Two small hollow motors in a robot's wrist use the same rotor shaft. Positions run along it from the housing's mounting face, positive toward the encoder.

- Driven hub: bore 15, from −13 to −3, with a 3 × 3 × 6 key.
- Shaft seal, 15 × 23 × 3, at −2 to 1, in one of the motors.
- Ball bearings, 15 × 24 × 5, at 6 to 11 and 45 to 50, preloaded toward the encoder end by a spring on the front outer ring.
- Rotor: bore 19, length 20, from 17.5, glued.
- Brake disc: bore 15, from 54 to 67, with an equal key.
- Encoder ring: bore 13, from 69 to 73, lightly pressed and removable.
- A slowly turning Ø6 tube with a hose passes through that same motor. A 6 × 10 × 2 seal at the shaft's front end runs on it.
- 1.6 N m peak, up to 6,900 rpm. 24 a year.

All parts slide on from one end or the other, so the diameters fall away from a Ø23 collar at the rotor's front face. Behind it lies the Ø18.95 rotor seat, with room for glue. Shoulders of Ø17.25 stop both bearings at 11 and 45.

The shaft is C45, turned in two chuckings, 86 mm long. The bearing journals are ground to 15.01 for a light press. Between them and the ends it is 14.98, so hub and brake disc slide on. The seal's track is hardened, because the lip would wear a groove in soft steel at this speed. The front end as drawn can fold or cut that lip: free, it is about Ø14, while the end's 0.3 chamfer starts at Ø14.4, and the open keyway follows. So the shaft goes through the seal under a thin, greased mounting sleeve with a tapered nose, which covers the end and the keyway and is then drawn off to the front. The last 4 mm are 13.02, with a shoulder for the encoder ring.

An 8 mm bore leaves 1 mm round the hose's tube, and a Ø10 pocket at the front takes its seal. The keyways are 1.8 deep, which leaves 1.7 mm above the bore. At 1.6 N m a key presses on its hub with about 60 MPa.

The model, in CadQuery:

```python
"""Wrist shaft."""

import cadquery as cq

SLIP = 0.05  # off a spigot that slides in, or a seat that is glued
SEAT = 0.01  # on a journal under a ball bearing (k5)
PLAY = 0.02  # off a shaft under a keyed hub

# radii
bore = 8 / 2
tube_seal = 10 / 2
journal = (15 + SEAT) / 2
plain = (15 - PLAY) / 2
shoulder = 17.25 / 2
collar = 23 / 2
seat = (19 - SLIP) / 2
ring = (13 + PLAY) / 2

# stations along the shaft
nose = -13
seal_z = -11
bearing_z = 6
back = 11
collar_z = 15.5
rotor_z = 17.5
stack = 20
length = 45
rear = 50
ring_z = 69
end = 73

edge = 0.3
key_width, key_length, key_depth = 3, 6, 1.8
keys = (-7, 60.5)

profile = [
    (bore, seal_z + edge), (bore + edge, seal_z),
    (tube_seal, seal_z),
    (tube_seal, nose + edge), (tube_seal + edge, nose),
    (plain - edge, nose), (plain, nose + edge),
    (plain, bearing_z - 1), (journal, bearing_z - 0.5),
    (journal, back),
    (shoulder - edge, back), (shoulder, back + edge),
    (shoulder, collar_z),
    (collar - edge, collar_z), (collar, collar_z + edge),
    (collar, rotor_z - edge), (collar - edge, rotor_z),
    (seat, rotor_z),
    (seat, rotor_z + stack - edge), (seat - edge, rotor_z + stack),
    (shoulder, rotor_z + stack),
    (shoulder, length - edge), (shoulder - edge, length),
    (journal, length),
    (journal, rear + 0.5), (plain, rear + 1),
    (plain, ring_z - edge), (plain - edge, ring_z),
    (ring, ring_z),
    (ring, end - edge), (ring - edge, end),
    (bore + edge, end), (bore, end - edge),
]

shaft = cq.Workplane("XZ").polyline(profile).close().revolve(360, (0, 0, 0), (0, 1, 0))

# DIN 6885
keyways = (
    cq.Workplane("YZ", origin=(15 / 2 - key_depth, 0, 0))
    .pushPoints([(0, z) for z in keys])
    .slot2D(key_length, key_width, 90)
    .extrude(10)
)

result = shaft.cut(keyways)
```
